- It turns the glass code disc of a servo motor's angle sensor, at up to 4,000 rpm and about 110 °C.
- Datum: the sensor's mounting face, plus away from the motor. Two 10 × 19 × 5 mm ball bearings lie from −8 to −3 and from 2 to 7 mm. Their housing ends at 10 mm.
- Drive: a plastic coupling disc with a slot 4.96 mm wide. The slot's floor is at −15.7 mm and its mouth at −11.7 mm. The spindle mustn't press on the floor.
- The code disc has a 12 mm bore and is 1.1 mm thick. Its underside belongs at 13 mm. It is centred by its track to 0.003 mm, then bonded.
- A board lies from 16.5 mm on, with a 6 mm hole on the axis. Through it, a fitter must be able to turn the spindle into line with the coupling.
- 6,000 a year.

Everything that must run true sits on one axis, so the spindle is turned from bar. Stainless 303 cuts cleanly and doesn't rust next to the optics.

The journal is 9.98 mm across and slides into both bearings. It is bonded there under a light axial load, which takes up the bearings' own play, before the disc is centred. Left loose, its 0.02 mm of play in the bores would spoil the 0.003 mm. An 11.6 mm neck rests on the inner ring only. A circlip groove at −8 mm closes the other side.

The hub is 24 mm across and 2 mm thick, with its face at 13 mm for the disc. It starts at 11 mm, 1 mm clear of the housing. The spigot above it is 11.8 mm in the disc's 12 mm bore. This play is wanted: the disc is shifted until its track runs true, and then the glue sets.

At the other end, a 5 mm tang springs into the 4.96 mm slot without backlash. It stops 0.3 mm short of the slot's floor.

A screwdriver slot, 1.5 mm wide, lies in line with the tang. Through the board it both turns the spindle and shows where the tang points.

The model, in FreeCAD:

```python
"""Encoder spindle."""

import math
import FreeCAD as App
import Part
from FreeCAD import Vector

FRONT_L = 41
LEAD_IN = 0.5
STACK_L = 150
SLIDE = 0.02
STUB_D = 18
SHAFT_END = 219
TANG_W, TANG_L = 5, 4.5
SPINDLE_CLIP = (9.6, 1.1, 1, 3.3, 1.8, 1.5, 2.4)  # DIN 471 10 x 1
REAR_L = 46
SLIDER_T = 2
SLIDER_FLOAT = 0.3
SMALL_BEARING = (10, 19, 5)
SMALL_BEARING_AT = -8
SPACER_L = 5
SPINDLE_NECK_D, HUB_D, HUB_FROM, HUB_T = 11.6, 24, 11, 2
HUB_SPIGOT_D, HUB_SPIGOT_L = 11.8, 1.5  # the disc has room on it, to be centred by its track within 0.003 before the glue sets
DRIVER_SLOT_W = 1.5
DRIVER_SLOT_H = 1.2
REAR_AT = FRONT_L + STACK_L
BACK_AT = REAR_AT + REAR_L
SLIDER_AT = SHAFT_END + SLIDER_FLOAT
SPINDLE_FROM = SLIDER_AT + SLIDER_T + SLIDER_FLOAT - BACK_AT
SMALL_BEARINGS_TO = SMALL_BEARING_AT + 2 * SMALL_BEARING[2] + SPACER_L


def half_section(points):
    """A closed outline of (radius, z), to revolve about Z."""
    corners = [Vector(r, 0, z) for r, z in points]
    return Part.Face(Part.makePolygon(corners + corners[:1]))


def stepped(steps):
    """The (radius, z) line over such steps."""
    return [p for d, a, b, c in steps for p in ((d / 2 - c, a), (d / 2, a + math.copysign(c, b - a)), (d / 2, b))]


def beside_tang():
    """What is milled away above z = 0 to leave a tang along Y, with a lead-in on both edges."""
    half = TANG_W / 2
    section = half_section([(half - LEAD_IN, 0), (STUB_D, 0), (STUB_D, TANG_L), (half, TANG_L), (half, LEAD_IN)])
    waste = section.translated(Vector(0, -STUB_D, 0)).extrude(Vector(0, 2 * STUB_D, 0))
    return waste.fuse(waste.mirror(Vector(0, 0, 0), Vector(1, 0, 0)))


def spindle_steps():
    hub_to = HUB_FROM + HUB_T
    return ([(SMALL_BEARING[0] - SLIDE, SPINDLE_FROM, SMALL_BEARINGS_TO, 0.3), (SPINDLE_NECK_D, SMALL_BEARINGS_TO, HUB_FROM, 0.1), (HUB_D, HUB_FROM, hub_to, 0.3)],
            [(HUB_SPIGOT_D, hub_to + HUB_SPIGOT_L, hub_to, 0.3)])


front, rear = spindle_steps()
outline = half_section([(0, SPINDLE_FROM), *stepped(front), *stepped(rear)[::-1], (0, rear[0][1])])
spindle = outline.revolve(Vector(0, 0, 0), Vector(0, 0, 1), 360)

# circlip groove
groove_from = Vector(0, 0, SMALL_BEARING_AT - SPINDLE_CLIP[1])
groove = Part.makeCylinder(HUB_D / 2, SPINDLE_CLIP[1], groove_from).cut(
    Part.makeCylinder(SPINDLE_CLIP[0] / 2, SPINDLE_CLIP[1], groove_from))
spindle = spindle.cut(groove)

waste = beside_tang()
waste.Placement = App.Placement(Vector(0, 0, SPINDLE_FROM), App.Rotation(Vector(0, 0, 1), 90))
spindle = spindle.cut(waste)

# screwdriver slot, in line with the tang
slot = Part.makeBox(HUB_D, DRIVER_SLOT_W, DRIVER_SLOT_H,
                    Vector(-HUB_D / 2, -DRIVER_SLOT_W / 2, rear[0][1] - DRIVER_SLOT_H))
spindle = spindle.cut(slot)

result = spindle
Part.show(result)
```
